When a robot cleaner meets a door sill, this lever should touch it just before the tyre, yield softly, and then act as a ramp that helps the wheel up.

Measure from its pivot, a 5 mm pin 25 mm above the floor. The wheel's axle is 59 mm behind and 11 above, with a tyre of radius 36. The lever lies flat between the wheel arm and the pin's head, 3.55 mm apart. A peg on the arm, 3.6 mm across and 3.4 long, stands 52 mm from the pivot, 10° above the horizontal to the rear. It must stop the lever at both ends of a 12° swing. A coil spring, 2.6 mm inside, pushes the lever down: it stands 22 mm behind the pivot, from 8 above to 3 below it.

At the upper stop the lever carries half the robot, 27 N. It sees grit, water and knocks. 600,000 a year, two per robot.

Knocks and rubbing on sills call for a tough plastic that slides well, so it is nylon, moulded flat. At 3 mm thick it keeps 0.55 mm of play in its gap.

The blade slopes down and back from the pivot to an elbow 45 mm behind it, whose lowest point hangs 1.6 mm over the floor. A sill pushes on this slope, and the elbow rises about 10 mm before the stop.

Behind the elbow a short limb climbs to a curved slot round the peg. The slot is 4.2 mm wide and spans 16°; the peg takes up 4° of that, which leaves the 12° of swing. The limb puts the stop almost straight above the elbow, so a load on the elbow goes mostly up it as compression: 27 / (4.8 × 3) = 1.9 MPa. The limb's foot stands 4.2 mm off the line of the force, which adds bending: 27 × 4.2 / (3 × 4.8² / 6) = 9.8 MPa, 12 MPa in all. The blade has it harder. A sill about 19 mm high meets it midway between pivot and peg when the lever is at its upper stop: 27 × 52 / 4 = 351 N·mm. The blade is 5.3 mm deep there, so that is 351 / (3 × 5.3² / 6) = 25 MPa. Damp nylon yields at about 45 MPa, so it holds, 1.8 times over.

A flat seat with a 1.6 mm square spigot keeps the spring in place. The pivot hole is 5.25.

The model, in build123d:

```python
"""Sill lever, at rest. x points to the rear and y up, from the floor under the wheel's axle, so the pivot is at (-59, 25); z = 0 is the middle of its thickness."""

from math import cos, radians, sin
from build123d import *

DRAFT = 0.6
PLAY = 0.25  # running clearance of moulded pieces


def toward(at, length, angle):
    return at[0] + length * cos(radians(angle)), at[1] + length * sin(radians(angle))


PIVOT = (-59, 25)
LEVER_T = 3
LEVER_LIFT = 12
LEVER_ELBOW = (-14, 4)
LEVER_STOP_R = 52
LEVER_SPRING_Y = -37
LEVER_SPRING_Z = (22, 33)
PIVOT_D = 5


def rect(xs, ys, radius=0):
    with BuildSketch() as sketch:
        with Locations((sum(xs) / 2, sum(ys) / 2)):
            size = abs(xs[1] - xs[0]), abs(ys[1] - ys[0])
            RectangleRounded(*size, radius) if radius else Rectangle(*size)
    return sketch.sketch


def tiles(places, width, height, radius=0):
    with BuildSketch() as sketch:
        with Locations(*places):
            RectangleRounded(width, height, radius) if radius else Rectangle(width, height)
    return sketch.sketch


def discs(points, diameter):
    with BuildSketch() as sketch:
        with Locations(*points):
            Circle(diameter / 2)
    return sketch.sketch


def disc(radius, at=(0, 0)):
    return discs([at], 2 * radius)


def outline(*points, radius=0):
    """A closed outline through (x, y) points; (x, y, "arc") is the middle of an arc between its neighbours."""
    ring = [points[-1], *points, points[0]]
    sides = [Edge.make_three_point_arc(before, here[:2], after) if len(here) == 3 else Edge.make_line(here, after) for before, here, after in zip(ring, ring[1:], ring[2:]) if len(after) == 2]
    with BuildSketch() as sketch:
        add(Face(Wire(sides)))
        if radius:
            fillet(sketch.vertices(), radius)
    return sketch.sketch


def sector(at, radii, angles):
    (r, s), (a, b) = radii, angles
    return outline(toward(at, r, a), toward(at, s, a), (*toward(at, s, (a + b) / 2), "arc"), toward(at, s, b), toward(at, r, b), (*toward(at, r, (a + b) / 2), "arc"))


def drafted(sketch, start, end, draft=DRAFT, on=Plane.XY):
    """The sketch extruded from start to end along the plane's normal, narrowing by the draft as it goes."""
    solids = []
    for face in sketch.faces():
        solid = Solid.extrude(face.moved(Pos(0, 0, start)), (0, 0, end - start))
        if draft:
            sides = [side for side in solid.faces() if abs(side.normal_at().Z) < 0.5]
            solid = solid.draft(sides, Plane((0, 0, start), z_dir=(0, 0, end - start)), draft)
        solids.append(solid.moved(on.location))
    return solids


def pad(sketch, start, end, draft=DRAFT, on=Plane.XY):
    add(drafted(sketch, start, end, draft, on))


def plate(sketch, start, end, on=Plane.XY):
    pad(sketch, start, end, 0, on)


def lever_point(radius, turn):
    """A point at this radius from the pivot, so many degrees above the line to where the peg lies in the slot at the upper stop."""
    return toward(PIVOT, radius, -2 + turn)


tail = [lever_point(LEVER_STOP_R, turn) for turn in (0, LEVER_LIFT)]
with BuildPart() as lever:
    y, z = LEVER_ELBOW
    blade = outline((PIVOT[0], 19), (-36, 14.5, "arc"), (y - 2, z - 2), (y + 0.5, z - 2.3, "arc"), (y + 2.5, z - 0.5), (tail[0][0] + 4, tail[0][1] - 4), (tail[0][0] - 0.5, tail[0][1] - 2), (y - 0.5, z + 4), (-33, 19, "arc"), (PIVOT[0], 25))
    seat = rect((LEVER_SPRING_Y - 4, LEVER_SPRING_Y + 4), (17.5, LEVER_SPRING_Z[0]))
    eye = sector(PIVOT, (LEVER_STOP_R - 4.4, LEVER_STOP_R + 4.4), (-7, LEVER_LIFT + 3))
    track = sector(PIVOT, (LEVER_STOP_R - 2.1, LEVER_STOP_R + 2.1), (-4.05, LEVER_LIFT - 0.07))
    plate(blade + seat + eye + disc(6, PIVOT) - track - disc((PIVOT_D + PLAY) / 2, PIVOT), -LEVER_T / 2, LEVER_T / 2)
    plate(tiles([(LEVER_SPRING_Y, LEVER_SPRING_Z[0] + 1)], 1.6, 4), -0.8, 0.8)  # spigot in the spring

result = lever.part
```
